A rolling refrigerator stands on two of these, one under each side, and each carries a front and a rear caster.

Datum: the underside of the cabinet's bottom, on the rail's centre line, at the cabinet's front face; y runs to the rear.
- The bottom is 1.5 mm galvanised sheet and lies 152 mm above the floor. The front sill's flange covers its first 15 mm; the back wall is at y = 777 mm.
- The casters are 127 mm high, with plates 100 mm wide and 84 mm long, centred at y = 60 and 717. Their M8 bolts are at ±38 mm across and ±30 mm along.
- Above each caster, the bolts enter a tapped steel plate 102 × 84 × 8 mm that needs a flat seat.

Worst load on one caster: 200 kg. The floor is mopped daily. The cabinet's side is 98.5 mm outward of the centre line. We need 2,400 a year.

Casters of 127 mm under a bottom at 152 mm leave 25 mm to fill. A hat section does that: a flat web below for the casters, two upright walls, and 22 mm flanges that are welded to the bottom.

The material is 3 mm galvanised steel, laser cut and folded. The section is 116 mm wide outside. Less two walls and two 3 mm bend radii, 104 mm stays flat inside, enough for the 102 mm tapped plates.

The caster's plate reaches to 50 mm from the middle, 6.5 mm short of the wall's centre. Even if one wall took all of the 200 kg, with the wheel swivelled to its side, 1,962 × 6.5 / (84 × 3² / 6) gives 101 MPa in the web.

The rail runs from y = 16 to 777 mm, so it clears the sill's flange and reaches the back wall. Eight 9 mm holes take the caster bolts.

The part in CadQuery (millimetres):

```python
"""Base rail. Welded under the bottom, from the front frame to the back wall."""

import cadquery as cq

DEPTH = 792
SEAM = 15
BACK = DEPTH - SEAM  # outer face of back
CASTER_IN = 60
BASE_RAIL_W, BASE_RAIL_H, BASE_RAIL_T = 116, 25, 3

CASTERS = [(0, y) for y in (CASTER_IN, BACK - CASTER_IN)]
CASTER_BOLTS = [(x, y) for x in (-38, 38) for y in (-30, 30)]


def hat(plane, w, h, t, length):
    """A channel, w by h outside, that stands on two flanges."""
    side = [
        (w / 2 - t, t - h),
        (w / 2 - t, 0),
        (w / 2 + 22, 0),
        (w / 2 + 22, -t),
        (w / 2, -t),
        (w / 2, -h),
    ]

    def inside(e):
        c = e.Center()
        return abs(c.x) < w / 2 + 1 and -h + t / 2 < c.z < -t / 2

    def outside(e):
        c = e.Center()
        return abs(c.x) < w / 2 + 1 and not -h + t / 2 < c.z < -t / 2

    return (
        plane.polyline(mirrored(side)).close().extrude(length)
        .edges("|Y").filter(inside).fillet(t)
        .edges("|Y").filter(outside).fillet(2 * t)
    )


def mirrored(half):
    return half + [(-u, v) for u, v in reversed(half)]


length = BACK - SEAM - 1
rail = hat(cq.Workplane("XZ", origin=(0, BACK, 0)), BASE_RAIL_W, BASE_RAIL_H, BASE_RAIL_T, length)
holes = (
    cq.Workplane("XY", origin=(0, 0, -BASE_RAIL_H - 1))
    .pushPoints([(cx + x, cy + y) for cx, cy in CASTERS for x, y in CASTER_BOLTS])
    .circle(9 / 2)
    .extrude(BASE_RAIL_T + 2)
)

result = rail.cut(holes)
```
